Shaft of a 249 W, 1,140 rpm face-mounted motor, 20,000 a year. Z runs from the mounting face into the motor.
- Driven machine: 15.875 mm shaft end to Z −52.3; 3/16 in square key, 35 mm long.
- Loads: 350 N sideways at Z −26, 200 N thrust either way, 12 N m peak torque.
- Bearings, 17 mm bore, 12 mm wide: the front one, from Z 4, takes thrust both ways with a 1 mm circlip before it. The rear one, from Z 197, has a 17 × 24 × 1.5 mm support ring before it.
- Rotor core: Z 72.5 to 142.5, bore 21.96 mm, slid on hot from the rear. Its air gap is 0.35 mm and must run true.
- Switch actuator: nylon, pressed on from the rear, bore 19.9 mm, Z 165 to 195.4.
- Fan: D-shaped bore, 15 mm with its flat 6.3 mm off centre, Z 221 to 239; behind it a clip for a 12 mm groove.
- The fan cover closes at Z 266.

Rotor core, actuator, rear bearing and fan go on from the rear, so the diameters step down that way from the middle. The thickest part, 22.2 mm, is the surface of 7/8 in bar and needs no cutting. The rest is turned in C45, and the seats are ground between centres.

The side load bends the shaft most at the front bearing: 350 × 36 / 482 mm³ = 26 MPa, low for C45. The peak torque presses the key with 12,000 / 7.9 = 1,500 N, or 18 MPa on the keyseat's wall.

At Z 72.5 the bar drops to 22 mm. That step of 0.1 mm stops the hot core at its place. The centre holes stay in, so the rotor's outside can be finished on the shaft's own axis.

The front bearing sits between a shoulder and the circlip's groove, which carry thrust out and in. At the rear, a 20 mm neck takes the actuator, and the support ring rests on its end. A milled flat drives the fan.

The part in build123d (millimetres):

```python
"""Shaft. Z = 0 lies in the mounting face."""

from math import radians, tan
from build123d import *

STUB_R, TIP_Z, STEP_Z = 15.87 / 2, -52.3, -4.7
KEY = 4.76
KEYSEAT_L = 36
KEYSEAT_FLOOR = 5.2
JOURNAL_R = 8.5
BEARING_W = 12
FRONT_BEARING_Z, REAR_BEARING_Z = 4, 197
HUB_Z = FRONT_BEARING_Z + BEARING_W
SEAT_R = JOURNAL_R + 0.004
BAR_R, BODY_R, NECK_R, NECK_Z, END_Z = 22.225 / 2, 11, 10, 165, 243
SUPPORT_T = 1.5
NECK_END = REAR_BEARING_Z - SUPPORT_T
CIRCLIP_R = 8.1
CIRCLIP_Z = FRONT_BEARING_Z - 1.1
CENTRE_R = 2
CENTRE = CENTRE_R / tan(radians(30))
FAN_SEAT_R, FAN_FLAT, CLIP_R, CLIP_T = 7.5, 6.3, 6, 1.3
CORE_Z = 72.5
FAN_Z = 221
FAN_HUB_L = 18
CLIP_Z = FAN_Z + FAN_HUB_L + 0.15
UP = (Align.CENTER, Align.CENTER, Align.MIN)


def outline(*corners):
    """A face through corners (x, y); a third number rounds that corner."""
    face = Face(Wire.make_polygon([c[:2] for c in corners]))
    for x, y, radius in (c for c in corners if len(c) == 3):
        face = face.fillet_2d(radius, [face.vertices().sort_by_distance((x, y, 0))[0]])
    return face if face.normal_at().Z > 0 else -face


def turned(*corners, mode=Mode.ADD):
    """Revolves corners (radius, z) about Z."""
    return revolve(Plane.XZ * outline(*corners), Axis.Z, mode=mode)


def radial(angle, radius, z):
    """A place on a cylinder: its Z points outward, its X along the motor."""
    return Rot(0, 0, angle) * Plane((radius, 0, z), x_dir=(0, 0, 1), z_dir=(1, 0, 0)).location


groove = CLIP_Z + CLIP_T + 0.05
with BuildPart() as shaft:
    turned((0, TIP_Z + CENTRE), (CENTRE_R, TIP_Z), (STUB_R - 0.7, TIP_Z), (STUB_R, TIP_Z + 0.7), (STUB_R, STEP_Z), (SEAT_R, STEP_Z + 0.6),
           (SEAT_R, CIRCLIP_Z), (CIRCLIP_R, CIRCLIP_Z), (CIRCLIP_R, FRONT_BEARING_Z), (SEAT_R, FRONT_BEARING_Z), (SEAT_R, HUB_Z),
           (BAR_R - 0.4, HUB_Z), (BAR_R, HUB_Z + 0.8), (BAR_R, CORE_Z), (BODY_R, CORE_Z),  # this step stops the hot core
           (BODY_R, NECK_Z - 1), (BODY_R - 0.3, NECK_Z), (NECK_R, NECK_Z), (NECK_R, NECK_END - 1),
           (NECK_R - 0.3, NECK_END), (SEAT_R, NECK_END), (SEAT_R, FAN_Z - 0.6), (SEAT_R - 0.2, FAN_Z), (FAN_SEAT_R, FAN_Z),
           (FAN_SEAT_R, CLIP_Z), (CLIP_R, CLIP_Z), (CLIP_R, groove), (FAN_SEAT_R, groove),
           (FAN_SEAT_R, END_Z - 0.5), (FAN_SEAT_R - 0.5, END_Z), (CENTRE_R, END_Z), (0, END_Z - CENTRE))
    with BuildSketch(Plane(radial(90, KEYSEAT_FLOOR, TIP_Z))):
        SlotCenterToCenter(2 * KEYSEAT_L, KEY)
    extrude(amount=KEY, mode=Mode.SUBTRACT)
    with Locations(radial(90, FAN_FLAT, END_Z)):  # the flat drives the fan
        Box(2 * (END_Z - FAN_Z), 2 * FAN_SEAT_R, 3, align=UP, mode=Mode.SUBTRACT)

result = shaft.part
```
